A robot's water and air hoses arrive at two bulkhead elbows with M20 x 1 threads, which need a carrier under the right side rail. Measure from the rail's lower inner edge and from the midpoint between its two M5 threads: these lie 15 mm outboard, 40 mm forward and back, and the elbows belong 31 mm inboard, 30 mm forward and back. The rail is 30 mm wide, and a heat sink stands 97 mm inboard of its inner face. The hanging hoses pull with up to 50 N, and fitters tighten 24 mm nuts on the elbows. Twelve carriers a year go outdoors on wet machines.

Everything lies in one plane, so a flat plate does the job: 5052-H32, laser-cut, tumbled and anodised, with no bend to set up for 12 pieces.

It is 88 x 114 mm. The outer edge ends flush with the rail, and the inner edge reaches 58 mm inboard, which leaves 39 mm to the heat sink. Round the 20.5 mm elbow holes there is at least 16 mm of metal, enough seat for a 24 mm nut.

The hoses' 50 N pull the plate down from the rail, so it bends most at its two screws, 31 + 15 = 46 mm from the elbows, with 2.3 N m. At 3.04 mm thickness its section modulus there, less the two 5.5 mm holes, is 103 × 3.04² / 6 = 159 mm³, so the stress is only 14.5 MPa. The thickness is there for stiffness while the nuts are tightened. The corners are rounded to 3 mm.

The part in CadQuery (millimetres):

```python
"""Hose plate. x runs outboard from the rail's inner face and y forward from the midpoint between the screws; z = 0 is the plate's underside, and its top lies against the rail."""

import cadquery as cq

RAIL_X = 266
RAIL_W = 30
HOSE_PLATE = (88, 114, 3.04)
HOSE_PLATE_Y = -295
BULKHEADS = [(235, -265), (235, -325)]  # water, air
BULKHEAD_D = 20
BOTH = (1, -1)
CLEAR = {3: 3.4, 4: 4.5, 5: 5.5, 6: 6.6, 8: 8.4}
HOSE_PLATE_SCREWS = [HOSE_PLATE_Y + s * 40 for s in BOTH]

result = (
    cq.Workplane("XY")
    .center(RAIL_W - HOSE_PLATE[0] / 2, 0)
    .rect(HOSE_PLATE[0], HOSE_PLATE[1])
    .extrude(HOSE_PLATE[2])
    .edges("|Z")
    .fillet(3)
)

bulkhead_holes = (
    cq.Workplane("XY")
    .pushPoints([(x - RAIL_X, y - HOSE_PLATE_Y) for x, y in BULKHEADS])
    .circle(BULKHEAD_D / 2 + 0.25)
    .extrude(HOSE_PLATE[2])
)
screw_holes = (
    cq.Workplane("XY")
    .pushPoints([(RAIL_W / 2, y - HOSE_PLATE_Y) for y in HOSE_PLATE_SCREWS])
    .circle(CLEAR[5] / 2)
    .extrude(HOSE_PLATE[2])
)

result = result.cut(bulkhead_holes).cut(screw_holes)
```
